- Outer face of the guard over a mower's toothed belt drive; 200 a year.
- Two pulleys, axes 260.3 mm apart, up to 109 across. Datum: the midpoint between them.
- Welded onto a rim of 3 mm sheet whose outside runs at 88 mm round each axis, with straight sides.
- One M10 bolt at the datum holds the whole guard to a post.
- Behind the face's inside: pulley flange at 20 mm, belt at 22, and, on one pulley's axis, the head of the turning shaft bolt at 6 and its washer, 44 across, at 15.
- The belt carries 25 kW and must be cooled.
- Fingers must not reach the belt's nips: ISO 13857 applies.
- Stones, branches and wet grass.

Air has to get in where fingers must not. Slots 7 mm wide need 20 mm to the danger; the belt's nips lie 22 mm behind the face, plus its own 3 mm. Wider slots would need far more depth.

Each pulley gets seven rows of slots, 16 mm apart, in a round patch a little wider than the pulley. The strip between the patches stays whole round the 11 mm bolt hole, which carries the guard.

The outline is a round-ended bar 173 mm wide, so its edge runs along the middle of the rim's 3 mm wall. The 1.5 mm step that remains takes the weld.

It is 3 mm S355, the same thickness as the rim, and flat, so laser cutting finishes it.

Slots right across the patch would miss the 20 mm in one place. A fingertip through the middle ones could touch the hexagon head of the turning shaft bolt, 9 mm from the outside, or the washer under it, at 18 mm. The head would be 11 mm too near and the washer 2 mm.

So a disc 64 mm across round each pulley's axis is free of slots, and the five middle rows stop at its edge. From the disc's edge to the washer's it is 10 mm sideways and 18 mm deep, so 20.6 mm, and the bolt's head lies further off. Both ends have the disc, because the guard also fits turned end for end. About two thirds of the opening that whole slots would give is left for the air.

CAD program (CadQuery, mm):

```python
"""Belt guard face."""

import math
import cadquery as cq

CLEAR = {3: 3.4, 6: 6.6, 8: 9, 10: 11, 12: 13.5, 16: 17.5, 20: 21}
ROTOR, MOTOR = (-742, 190), (-630, 425)
BELT_GUARD_R = 88
BELT_GUARD_T = 3
BELT_GUARD_DISC = 64  # closed round each pulley's axis, so that no finger reaches the turning shaft bolt or its washer

span = math.dist(ROTOR, MOTOR)
width = 2 * BELT_GUARD_R - BELT_GUARD_T
face = (
    cq.Workplane("XY")
    .slot2D(span + width, width)
    .extrude(BELT_GUARD_T)
    .pushPoints([(0, 0)])
    .circle(CLEAR[10] / 2)
    .cutBlind(BELT_GUARD_T)
)

# a round patch of cooling slots over each pulley, with the closed disc in its middle
for y in range(-48, 49, 16):
    reach = math.sqrt(58**2 - y**2)
    near = math.sqrt(max(((BELT_GUARD_DISC + 7) / 2) ** 2 - y**2, 0))  # 0 where the slot passes the disc whole
    for a, b in [(-reach, -near), (near, reach)] if near else [(-reach, reach)]:
        face = (
            face.pushPoints([(x + (a + b) / 2, y) for x in (-span / 2, span / 2)])
            .slot2D(b - a + 7, 7)
            .cutBlind(BELT_GUARD_T)
        )

result = face
```
